- Front member of a strip aileron, 1,020 mm long and 50 mm in chord, on a survey drone. It carries the hinges; ribs and hinge blocks are glued behind it.
- Datum: hinge line, at the aileron's middle.
- The aileron's faces slope 9° each to a trailing edge 1.8 mm thick.
- The wing's rear spar is a flat wall 0.75 mm ahead of the hinge line.
- Travel from the wing's chord line: 25° down, 15° up.
- Five hinge pegs for 4.5 mm holes: at the middle, and 210 and 452 mm to each side.
- Ribs start 11 mm behind the hinge line.
- Air load about 25 N, spread along the length.
- 400 a year, for left and right.

Clearance decides the section. A nose of full height would have its corner 8.7 mm from the centreline. At 25° that corner would swing 3 mm ahead of the hinge line, and the wall stands at 0.75 mm. So both front faces are bevelled, from a 2 mm flat at the nose to full height 6 mm behind the hinge. At 25° the nearest point then stays 1 mm clear.

Behind the bevel the faces follow the 9° slopes to the ribs. The spar is 10.25 mm deep and 15.7 mm high at most.

Straight-grained spruce suits a long, light strip. It is sawn to this section and length, then drilled through at the five pegs. The holes leave 4.8 mm of wood above and below at the rear face. Section and hole pattern are symmetrical, so the same piece serves both wings.

The model, in build123d:

```python
"""Aileron spar."""

import math
from build123d import *

def tan(angle):
    return math.tan(math.radians(angle))


SIDES = (1, -1)  # above, below the centreline
CHORD = 385
AILERON_X = -335
HINGE_GAP = 0.75
AILERON_LENGTH = 1020
WEDGE = 9
AILERON_CHORD = CHORD + AILERON_X
AILERON_BEVEL = 6
AILERON_SPAR = 11
AILERON_HINGES = (-452, -210, 0, 210, 452)
PEG_D = 4.5
PEG_DEPTH = 23


def wedge(x):
    """Half the aileron's thickness at x from its hinge."""
    return 0.9 + (AILERON_CHORD + x) * tan(WEDGE)


def bore(start, way, d, depth, mode=Mode.SUBTRACT):
    """A cylinder from start along way."""
    add(Solid.make_cylinder(d / 2, depth, Plane(start, z_dir=way)), mode=mode)


AILERON_SPAR_SECTION = [(x, s * z) for s in SIDES for x, z in ((-HINGE_GAP, 1), (-AILERON_BEVEL, wedge(-AILERON_BEVEL)), (-AILERON_SPAR, wedge(-AILERON_SPAR)))[::s]]

with BuildPart() as part:
    with BuildSketch(Plane.XZ):
        Polygon(*AILERON_SPAR_SECTION, align=None)
    extrude(amount=AILERON_LENGTH / 2, both=True)
    for y in AILERON_HINGES:
        bore((0, y, 0), (-1, 0, 0), PEG_D, PEG_DEPTH)

result = part.part
```
